- Small anchor behind the frame of a service hatch. A hatch has four: two hold its hinge pins, two hold the pins of the stays that keep it level when open.
- Datum: the rear face of the frame, an upright aluminium sheet 3 mm thick.
- The pins are shoulder screws with an M6 thread 9 long. They lie level and parallel to the sheet.
- Hinge pin: 9.5 behind the datum. Stay pin: 23 behind it.
- Worst load: 220 N on a stay's pin, when someone leans on the open hatch.
- At the stays the sheet is only an ear 36 high.
- Nothing may stand out in front of the sheet.
- 480 a year, so one piece for both jobs is welcome.

Both pins can live in one block if it has both holes. I saw 20 mm lengths from 30 mm square 6063 bar, so four faces come finished from the bar and only drilling and tapping remain.

Two M6 holes, 12 mm deep, enter one sawn face at 9.5 and 23 mm from the face that lies on the frame. Each block uses one and leaves the other empty. The 30 mm height fits the 36 mm ear.

Two M4 holes 14 mm apart enter the mounting face. Countersunk screws come through the sheet and finish under its surface. They pass either side of the nearer M6 hole with 2 mm of metal between the threads.

At the stay's pin, 220 N at 23 mm tips the block with 5 N m. The far screw sits 22 mm from the edge it tips on, so it sees about 230 N, which is little for an M4.

CAD program (build123d, mm):

```python
"""Hinge block."""

import math
from collections import namedtuple
from functools import cache
from build123d import *

PITCH = {3: 0.5, 4: 0.7, 5: 0.8, 6: 1.0, 8: 1.25, 10: 1.5}
HINGE_BLOCK, HINGE_BACK, STAY_BACK, HINGE_SCREWS = (20, 30, 30), 9.5, 23, 14
DOWN = (0, 0, -1)
Drilled = namedtuple("Drilled", "at along d depth tap tap_depth pitch sink ream", defaults=(0, 0, 0, 0, 0))


def outline(points, plane=Plane.XY):
    """A sketch through the points. A third number breaks that corner: above 0 a chamfer, below 0 a radius."""
    spots = [Vector(p[0], p[1]) for p in points]
    runs = []
    for k, point in enumerate(points):
        here, size = spots[k], point[2] if len(point) > 2 else 0
        back, on = (spots[k - 1] - here).normalized(), (spots[(k + 1) % len(spots)] - here).normalized()
        half = math.radians(back.get_angle(on)) / 2
        reach = size if size >= 0 else -size / math.tan(half)
        middle = here + (back + on).normalized() * (size - size / math.sin(half)) if size < 0 else None
        runs.append((here + back * reach, middle, here + on * reach))
    with BuildSketch(plane) as sketch:
        with BuildLine():
            for (start, middle, end), following in zip(runs, runs[1:] + runs[:1]):
                if middle is not None:
                    ThreePointArc(start, middle, end)
                elif start != end:
                    Line(start, end)
                if (end - following[0]).length > 1e-6:
                    Line(end, following[0])
        make_face()
    return sketch.sketch


def turned(points):
    """Revolves a half section of (radius, z) about the z axis."""
    revolve(outline(points, Plane.XZ), Axis.Z)


def slab(x, y, z, mode=Mode.ADD):
    """A block between the limits x, y and z."""
    with Locations((min(x), min(y), min(z))):
        Box(*(abs(b - a) for a, b in (x, y, z)), align=Align.MIN, mode=mode)


def tapped(at, along, m, length):
    return Drilled(at, along, round(m - PITCH[m], 1), length + 3 * PITCH[m], m, length, PITCH[m])


@cache
def drill_shape(d, depth, tap, tap_depth, sink, ream):
    r, mouth, above = (ream or d) / 2, (tap or ream or d) / 2, -1
    side = [(sink / 2, above), (sink / 2, 0), (mouth, sink / 2 - mouth)] if sink else [(mouth, above)]
    side += [(mouth, tap_depth), (r, tap_depth)] if tap else []
    with BuildPart() as shape:
        turned([(0, above), *side, (r, depth), (0, depth + 0.3 * d)])
    return shape.part.solid()


def drill(holes):
    """Cuts drilled, tapped, countersunk and reamed holes."""
    add([drill_shape(h.d, h.depth, h.tap, h.tap_depth, h.sink, h.ream).moved(Plane(h.at, z_dir=h.along).location) for h in holes], mode=Mode.SUBTRACT)


def hinge_block_holes():
    return [*(tapped((0, y, 0), DOWN, 6, 12) for y in (0, STAY_BACK - HINGE_BACK)), *(tapped((side * HINGE_SCREWS / 2, -HINGE_BACK, -HINGE_BLOCK[0] / 2), (0, 1, 0), 4, 11) for side in (-1, 1))]


@cache
def make_hinge_block():
    """About the hinge pin, which runs along z. The frame's rear face is y = -9.5, and x is upright."""
    length, depth, height = HINGE_BLOCK
    with BuildPart() as block:
        slab((-height / 2, height / 2), (-HINGE_BACK, depth - HINGE_BACK), (-length, 0))
        drill(hinge_block_holes())
    return block.part


result = make_hinge_block()
```
